- This pin limits the swing of a suspension arm at both ends. It is fixed in the arm and moves in a curved window in the chassis wall.
- The arm is 2 mm spring steel. The pin's place is 15 mm from the arm's pivot.
- The wall is 2 mm aluminium, 1 mm away from the arm's face. Nothing may project beyond the wall's far face.
- The window follows the same 15 mm radius and is 6 mm wide. The centres of its round ends lie 22.2 degrees apart, and the arm must swing 26 degrees.
- Load at a stop: up to 125 N, on the wall's thickness.
- It must never work loose; nobody needs to remove it. Dry, dusty use. 8,000 a year.

The swing sets the diameter. The pin has to travel 1.9 degrees beyond the centre of each window end, which is 0.5 mm at a 15 mm radius. The window's ends have a radius of 3 mm, so the pin's is 2.5 and its diameter 5 mm.

It is 3 mm long from its shoulder: 1 mm across the gap and 2 through the wall, so it ends flush with the far face.

A permanent joint in 2 mm sheet calls for a rivet. A 2.6 mm neck passes through the arm and is set to a head 3.8 mm across and only 0.3 mm high. The load acts 2 mm from the shoulder, so the neck sees at most 125 x 2 / 1.73 = 145 MPa. Stainless 304 holds that, is still soft enough to rivet, and needs no coating where it rubs. The pin is turned from bright bar.

CAD program (FreeCAD, mm):

```python
"""Stop pin. Shoulder on z = 0, riveted into the arm below it."""

import FreeCAD as App
import Part
from FreeCAD import Vector

SHEET = 2
THRUST_T = 1
STOP_D = 5
RIVET_D, RIVET_HEAD_D, RIVET_HEAD_H = 2.6, 3.8, 0.3  # as set
SET_TAIL = ((0, -SHEET - RIVET_HEAD_H), (RIVET_HEAD_D / 2, -SHEET - RIVET_HEAD_H), (RIVET_HEAD_D / 2, -SHEET), (RIVET_D / 2, -SHEET), (RIVET_D / 2, 0))
tail = SET_TAIL

length = THRUST_T + SHEET
profile = [*tail, (STOP_D / 2, 0), (STOP_D / 2, length), (0, length), tail[0]]
face = Part.Face(Part.makePolygon([Vector(x, 0, z) for x, z in profile]))
pin = face.revolve(Vector(0, 0, 0), Vector(0, 0, 1), 360)

result = pin
Part.show(result)
```
